Please design the propeller that turns clockwise, seen from above, for a toy drone. Two go on each craft, so 200,000 a year. Zero is the top of the sleeve that drives it, on the rotor axis.

It should lift 0.24 N at about 4,900 rpm and 0.43 N at 6,600 rpm, with 5.8 mN m at most to turn it. Large and slow is right, because the battery is small.

The sleeve is 3.8 mm across at its top and widens by 0.6 degrees a side over its 13.5 mm length. Its upper 6 mm have a flat, 1.5 mm from the axis. A 1.7 x 6 mm tapping screw with a 3.2 mm head goes into its top and should bite at least 4 mm.

The next rotor's axis is 130 mm away, with a propeller of the same size. The motor's housing comes up to 11 mm below zero, from about 5 mm out. Blades will hit furniture and fingers.

Two propellers share 130 mm, so 123 mm across leaves 7 mm between their tips and uses nearly all the disc there is. Blade strikes ask for polypropylene, which bends and springs back.

The blade is widest 19 mm out, where it is 19 mm across in plan and pitched at 24 degrees. Further out the air meets it faster, so at 55 mm it has narrowed to 10.6 mm and flattened to 19 degrees. Measured upright, it is 0.8 mm thick in the middle and 0.55 at the edges; square to its faces that is about 0.75 in the middle and as little as 0.43 at the trailing edge. It thickens below toward the hub, where bending is greatest. Its lowest edge passes 6 mm above the motor's housing. Lift and torque need a test on a sample.

The hub is 6.1 mm across and 15.5 mm long, so it holds most of the sleeve and doesn't wobble. A flat in its bore takes the torque. The screw's head is sunk in a recess on a 1.2 mm floor, which leaves 4.8 mm of thread in the sleeve.

The model, in CadQuery:

```python
"""Propeller CW. The origin is the top of the hub, 4.3 mm above the top of the sleeve, which is the brief's zero. HUB_TOP and SLEEVE_Z are heights on the craft."""

import math
import cadquery as cq

DRAFT = 0.6
BLADE = [(0, -3.7, -2.6, 3.7, -2.6, 2.05), (4, -4.2, -1.2, 5, -3.9, 1.9), (8, -4.6, -0.6, 7.6, -5.7, 1.8), (16, -5, -0.5, 13.4, -8.7, 1.7), (19, -5, -0.5, 14, -9, 1.7),
         (55, -2.9, -1.2, 7.7, -4.8, 0.7), (58, -2.5, -1.3, 6.2, -4.2, 0.55), (60.4, -1.9, -1.5, 3.7, -3.2, 0.3), (61.5, -1, -1.7, 1.3, -2.4, 0.1)]
BLADE_ROOT, BLADE_TIP = (0, 4, 8, 12, 16, 19, 22), (52, 55, 58, 60.4, 61.5)  # the blade runs straight between the two
BLADE_T, BLADE_EDGE = 0.8, 0.55
HUB_D, HUB_TOP, HUB_H = 6.1, 29.3, 15.5
HUB_SEAT, HUB_FLOOR, HUB_RECESS_D = -4.3, 1.2, 4
PROPELLER_SCREW = (1.7, 6, 3.2, 1.41)
HUB_PLAY = 0.15
SLEEVE_Z, SLEEVE_D, SLEEVE_FLAT, SLEEVE_FLAT_L = 11.5, 4.1, 1.5, 6
SLEEVE_L = HUB_TOP + HUB_SEAT - SLEEVE_Z


def lean(height, angle=DRAFT):
    return abs(height) * math.tan(math.radians(angle))


def between(a, b, share):
    return tuple(p + (q - p) * share for p, q in zip(a, b))


def row_at(rows, value):
    """A table's row at any value of its first column."""
    a, b = next(((a, b) for a, b in zip(rows, rows[1:]) if value <= b[0]), rows[-2:])
    return between(a, b, (value - a[0]) / (b[0] - a[0]))


def post(d, root, tip, draft=DRAFT):
    """A round boss, pin or hole, d across at its tip and wider toward its root."""
    way = 1 if tip > root else -1
    cone = cq.Solid.makeCone(d / 2 + lean(tip - root, draft), d / 2, abs(tip - root), cq.Vector(0, 0, root), cq.Vector(0, 0, way))
    return cq.Workplane(obj=cone)


def blade_spans():
    """The sections of both blades, span by span from tip to tip."""
    root, middle, tip = ([row_at(BLADE, r) for r in span] for span in (BLADE_ROOT, (BLADE_ROOT[-1], BLADE_TIP[0]), BLADE_TIP))
    opposite = lambda rows: [(-r, -ty, tz, -ly, lz, camber) for r, ly, lz, ty, tz, camber in reversed(rows)]
    return [opposite(tip), opposite(middle), opposite(root[1:]) + root, middle, tip]


def camber_line(row, lift=0.0, swell=0.0):
    r, y0, z0, y1, z1, camber = row
    return [cq.Vector(r, y0, z0 + lift), cq.Vector(r, (y0 + y1) / 2, (z0 + z1) / 2 + 2 * (camber + swell) + lift), cq.Vector(r, y1, z1 + lift)]


def blade_section(row):
    swell, root = (BLADE_T - BLADE_EDGE) / 2, 0.8 * max(1 - abs(row[0]) / 16, 0) ** 2  # the underside thickens toward the hub
    top, under = camber_line(row, BLADE_EDGE / 2, swell), camber_line(row, -(BLADE_EDGE + root) / 2, -swell - root / 2)
    return cq.Wire.assembleEdges([
        cq.Edge.makeBezier(top),
        cq.Edge.makeLine(top[2], under[2]),
        cq.Edge.makeBezier(under[::-1]),
        cq.Edge.makeLine(under[0], top[0]),
    ])


def propeller_body():
    r = HUB_D / 2
    body = (
        cq.Workplane("XZ")
        .polyline([(0, 0), (0, -HUB_H), (r - 0.3, -HUB_H), (r - lean(HUB_H - 3), -HUB_H + 0.5), (r, -3.4), (r, -1.1), (r - 0.6, 0)])
        .close()
        .revolve(360, (0, 0), (0, 1))
    )
    for span in blade_spans():
        body = body.union(cq.Workplane(obj=cq.Solid.makeLoft([blade_section(row) for row in span])))
    return body


def propeller_holes():
    """The keyed bore for the sleeve, the screw's hole, and the recess for its head."""
    top = SLEEVE_D - 2 * lean(SLEEVE_L) + HUB_PLAY
    flat, high, low = SLEEVE_FLAT + HUB_PLAY / 2, HUB_SEAT + 1, HUB_SEAT - SLEEVE_FLAT_L + 0.3
    key = (
        cq.Workplane("XZ")
        .polyline([(flat - lean(high - low), high), (flat, low), (3, low), (3, high)])
        .close()
        .extrude(3, both=True)
    )
    socket = post(top, -HUB_H - 1, HUB_SEAT).cut(key)
    screw = cq.Workplane("XY", origin=(0, 0, HUB_SEAT - 1)).circle((PROPELLER_SCREW[0] + 0.3) / 2).extrude(1 - HUB_SEAT)
    return socket, screw, post(HUB_RECESS_D - 0.2, 1, HUB_SEAT + HUB_FLOOR, 1.5)


result = propeller_body()
for hole in propeller_holes():
    result = result.cut(hole)
```
